This cover closes the service opening in the middle of a drone's landing deck. The opening is 260 mm in x and 310 mm in y, with 10 mm corners, in a 3 mm deck.

Two 30 mm steel tubes run along x under the deck, centred at y = ±155, with their tops level with the deck's underside. Each has M3 threads at x = ±100, at y = ±147. A 3 mm sponge strip will seal the joint and needs an even gap of 2 mm.

Aircraft of 18 kg land on two skids and are then pushed sideways across the deck, so nothing may stand up. One skid at a time can lie on the cover. Rain falls on it. The cover comes off only for service. Make 50 a year.

Skids slide over this cover, so it must be level with the deck. A 3 mm sheet resting on the tubes does that by itself. I cut it by laser from 5052 and powder coat it.

It measures 256 x 306 mm with 8 mm corners, which leaves the seal the same 2 mm gap everywhere, corners included. Four M3 screws sit in 90 degree countersinks at the threads' places. The countersinks are 1.7 mm deep, so a cylindrical land remains under the heads.

The sheet spans 280 mm between the tubes. With half the aircraft, 88 N, in the middle it bends by about 1 mm and sees 16 MPa. Folded edges or ribs aren't needed.

The part in OpenSCAD (millimetres):

```openscad
// Hatch.

$fn = 96;

CLEAR_3 = 3.4;
DECK_T = 3;
HATCH = [260, 310];
HATCH_R = 10;
HATCH_SCREWS = [-100, 100];
HATCH_ROW = 147;
JOINT_GAP = 2;
SIDES = [-1, 1];
SINK_R = 3.4;
eps = 0.01;

// A centred plate, with upright corners of radius r.
module block(size, h, r) {
    linear_extrude(h)
        offset(r)
            square([size[0] - 2 * r, size[1] - 2 * r], center = true);
}

// A through hole with a 90 degree countersink, its top at z = 0.
module countersink_hole(r, sink_r, depth) {
    translate([0, 0, -depth - eps])
        cylinder(r = r, h = depth + 2 * eps);
    translate([0, 0, r - sink_r])
        cylinder(r1 = r, r2 = sink_r + eps, h = sink_r - r + eps);
}

difference() {
    block([HATCH[0] - 2 * JOINT_GAP, HATCH[1] - 2 * JOINT_GAP], DECK_T, HATCH_R - JOINT_GAP);
    for (side = SIDES, x = HATCH_SCREWS)
        translate([x, side * HATCH_ROW, DECK_T])  // flush, for the skids slide here
            countersink_hole(CLEAR_3 / 2, SINK_R, DECK_T);
}
```
